A small magnet that closes a breaker's contact needs a carrier for its winding: 1,700 turns of copper wire, 0.125 mm bare and 0.144 mm over the enamel, at 230 V and 1.8 A for about 20 ms at a time. Taking the magnet's axis as datum, the carrier slides over a sleeve 9 mm across and sits between two yoke plates 23.5 mm apart; the yoke's back, 14 mm wide, lies 8 mm to one side of the axis and joins the plates in bends of 0.8 mm inner radius. Both wire ends are soldered to knurled pins 0.8 mm thick, which the carrier must hold, and it must not turn. 300,000 a year are wanted.

The winding needs room first. Between the flanges I have 18.5 mm, which takes 128 turns a layer. Fourteen layers build up 2.0 mm, and the flanges stand 2.25 mm above the barrel.

The barrel is 10.9 mm across with a 9.3 mm bore at its ends, so its wall is only 0.8 mm there and the turns stay close to the iron. A draft of 0.6 degrees would narrow the bore to 9.06 mm in the middle. That leaves 0.06 mm over the sleeve, which the moulding's tolerance can use up, so I give the bore 0.3 degrees, for 9.18 mm in the middle and 0.18 mm over the sleeve. The whole is 22.9 mm long, 0.6 mm less than the gap between the yoke plates. Each flange is 15.4 mm across and 2.2 mm thick, and has a flat foot 13 mm wide that ends about 0.3 mm from the yoke's back and keeps the bobbin from turning. Sharp outer edges on the feet would clear the yoke's bends by only 0.06 mm, and meet them once the bobbin shifts 0.08 mm either way. I give them a 0.5 mm chamfer, which frees the whole 0.6 mm.

A hole in each foot, 0.79 mm wide and 3.5 mm deep, takes a pin as a press fit.

I mould it in flame-retardant PA6-GF30. The tool parts along the axis, and a slide from each end forms the bore, the flange's outer face and the foot's chamfer. The flanges' inner faces lie along the tool's draw for up to 7.7 mm, and without draft they would drag on the steel as it opens. I lean them back 0.5 degrees from the parting plane, which thins each flange by 0.07 mm at its edge and leaves the winding its 18.5 mm.

The part in OpenSCAD (millimetres):

```openscad
// Bobbin. Carries the closing coil. The flanges' feet end just short of the yoke's back and keep the bobbin from turning, and each holds a pin for one end of the winding

$fn = 96;
eps = 0.01;

DRAFT = 0.3;
FLANGE_DRAFT = 0.5;
CLOSER_SLEEVE = 9;
BOBBIN_D = 15.4;
BARREL_D = 10.9;
BOBBIN_LONG = 22.9;
FLANGE = 2.2;
FOOT_Y = -7.75;
FOOT_CHAMFER = 0.5;
TAG_D = 0.8;
TAG_Y = -5.5;
TAG_Z = [-10, -3];

half = BOBBIN_LONG / 2;

// The inner face leans back from the tool's parting plane, x = 0, by its draft.
module flange() {
    inner = half - FLANGE;
    edge = inner + BOBBIN_D * tan(FLANGE_DRAFT);
    intersection() {
        linear_extrude(half)
            union() {
                circle(d = BOBBIN_D);
                polygon([[-6.5, 0], [-6.5, -7.6], [0, FOOT_Y], [6.5, -7.6], [6.5, 0]]);
            }
        rotate([90, 0, 0])
            linear_extrude(height = 2 * BOBBIN_D, center = true)
                polygon([[0, inner], [BOBBIN_D, edge], [BOBBIN_D, half + 1], [-BOBBIN_D, half + 1], [-BOBBIN_D, edge]]);
    }
}

// Half of the bore; it narrows from the flange to the middle by the draft.
module bore() {
    r = (CLOSER_SLEEVE + 0.3) / 2;
    translate([0, 0, -eps])
        cylinder(
            h = half + 2 * eps,
            r1 = r - (half + eps) * tan(DRAFT),
            r2 = r + eps * tan(DRAFT)
        );
}

module pin_hole() {
    translate([TAG_Z[0], TAG_Y, half - FLANGE / 2])
        rotate([90, 0, 90])
            cylinder(h = TAG_Z[1] - TAG_Z[0], d = TAG_D - 0.01);
}

// Takes the sharp outer edge off the foot, to clear the yoke's bend.
module foot_chamfer() {
    rotate([90, 0, 90])
        linear_extrude(height = BOBBIN_D, center = true)
            polygon([
                [FOOT_Y - 1, half - FOOT_CHAMFER - 1],
                [FOOT_Y + FOOT_CHAMFER + 1, half + 1],
                [FOOT_Y - 1, half + 1]
            ]);
}

difference() {
    union() {
        cylinder(h = BOBBIN_LONG, d = BARREL_D, center = true);
        flange();
        mirror([0, 0, 1]) flange();
    }
    for (side = [0, 1])
        mirror([0, 0, side]) {
            bore();
            pin_hole();
            foot_chamfer();
        }
}
```
